A spindle's cable plugs in sideways at the edge of a circuit board, and four contacts must take three phases of up to 7 A and an earth from plug to board. Taking the row of board holes, 1.6 in diameter at 5.08 pitch, as datum at the board's top face, the plug's axis is 3.9 up; the housing's mouth is 10 in front, its well 8.2 deep, and each contact is held in a slot 0.98 square. The board is 1.6 thick and soldered from below, and 1,000 sets of four are needed a year.

Each contact is a length of 1 mm square brass wire, C260, bent once through a right angle and tinned. Wire wastes less metal than an L cut from sheet and has the same section all the way. Brass is stiff enough to be pushed into a plug and still bends cold.

The square is 0.02 larger than its slot, so the housing grips it. Its diagonal of 1.41 passes the 1.6 hole. The level arm reaches 9.3 forward, which leaves 7.5 bare in the well and keeps the tip 0.7 behind the mouth, where a knock won't bend it. The tip has 0.25 chamfers to enter the plug.

The tail ends 3 below the board's top, 1.4 through it, for the fillet. Along about 12 mm of brass the resistance is 0.7 milliohm, so 7 A costs under 0.04 W.

The part in CadQuery (millimetres):

```python
"""Spindle header pins."""

import cadquery as cq

TAIL = 3  # leads end this far below the board's top
HEADER_PITCH = 5.08
HEADER_ROW = 10
HEADER_PIN = 1
HEADER_PIN_Z = 3.9
HEADER_PIN_BACK = 0.7
SPINDLE_POLES = 4


def row(count, pitch):
    return [(k - (count - 1) / 2) * pitch for k in range(count)]


poles = SPINDLE_POLES

radius, level = HEADER_PIN / 4, HEADER_PIN_Z - HEADER_PIN / 2
knee = -HEADER_PIN / 2 - radius
tip = HEADER_PIN_BACK - HEADER_ROW

pin = (
    cq.Workplane("XZ")
    .moveTo(tip, level)
    .lineTo(knee, level)
    .tangentArcPoint((knee + radius, level - radius), relative=False)
    .lineTo(knee + radius, -TAIL)
    .lineTo(knee + radius + HEADER_PIN, -TAIL)
    .lineTo(knee + radius + HEADER_PIN, level - radius)
    .tangentArcPoint((knee, level + HEADER_PIN), relative=False)
    .lineTo(tip, level + HEADER_PIN)
    .close()
    .extrude(HEADER_PIN / 2, both=True)
    .faces("<X")
    .edges()
    .chamfer(HEADER_PIN / 4)
)

pins = cq.Workplane("XY")
for y in row(poles, HEADER_PITCH):
    pins = pins.add(pin.translate((0, y, 0)))

result = pins.combine()
```
